- Stops sound leaking where a speaker's duct meets a television cabinet.
- Datum: centre of the duct's opening, in the plane of the cabinet's collar.
- Collar: a rectangular rim 2 mm thick, 44 x 159 mm outside and 40 x 155 mm inside.
- Duct mouth: parallel to the collar and 2 mm from it once fitted; 45 x 160 mm outside, with an opening of 39.5 x 155 mm. Its short sides lean inward by 2°, so at the side away from the speaker it is only 157 mm high outside and 152 mm inside.
- The speaker unit is pushed straight on from behind. It can land up to 1 mm off centre, and the fitter can't see the joint.
- The seal has to stay on the collar until then, with the cabinet upright.
- It must not rattle at 15 W, or push the speaker unit off its seats.
- Dry, up to about 55 °C.
- Two in every set, 120,000 a year.

A blind joint with a 2 mm gap wants something soft that is already in place. I use self-adhesive foam 3 mm thick, stuck to the collar. The mouth squeezes it by a third, enough to close the gap along the whole rim with little force on the speaker unit.

The ring is 47 x 162 mm outside with a 38 x 153 mm opening, so its web is 4.5 mm wide all round. That is 1.5 mm beyond the collar outside and 1 mm inside, which covers a mouth that lands 1 mm off. The weakest spot is at the ends of the mouth's 157 mm side: if it lands 1 mm too high or low, it still presses on 1.1 mm of foam there, but the collar backs only 0.1 mm of that. The rest can bend away instead of being squeezed, so sound may leak. The collar's short sides must lean inward too, by 1 mm each, to 157 mm outside and 153 mm inside at that side; it then backs all 1.1 mm. The inner overhang narrows the duct only slightly.

It is cut flat from sheet on a steel-rule die, a cheap tool, and a web of 4.5 mm is wide enough to peel and place without tearing. The corners have a 1 mm radius.

The model, in CadQuery:

```python
"""Horn seal. Self-adhesive foam between the cabinet's collar and the horn's mouth.

The ring's middle lies at x = 19.5, y = 0, and the collar's face at z = 0.
"""

import cadquery as cq

BAFFLE_T = 3
MOUTH_W = 42
MOUTH_Z = 80
SEAL_T = 3
SEAL_EDGES, SEAL_R = [(-BAFFLE_T - out, MOUTH_W + out, -MOUTH_Z - out, MOUTH_Z + out) for out in (1, -3.5)], 1


def oblong(x0, x1, y0, y1, r):
    """A rounded rectangle between these limits, as thick as the seal."""
    return (
        cq.Workplane("XY")
        .center((x0 + x1) / 2, (y0 + y1) / 2)
        .rect(x1 - x0, y1 - y0)
        .extrude(SEAL_T)
        .edges("|Z")
        .fillet(r)
    )


seal = oblong(*SEAL_EDGES[0], SEAL_R).cut(oblong(*SEAL_EDGES[1], SEAL_R))

result = seal
```
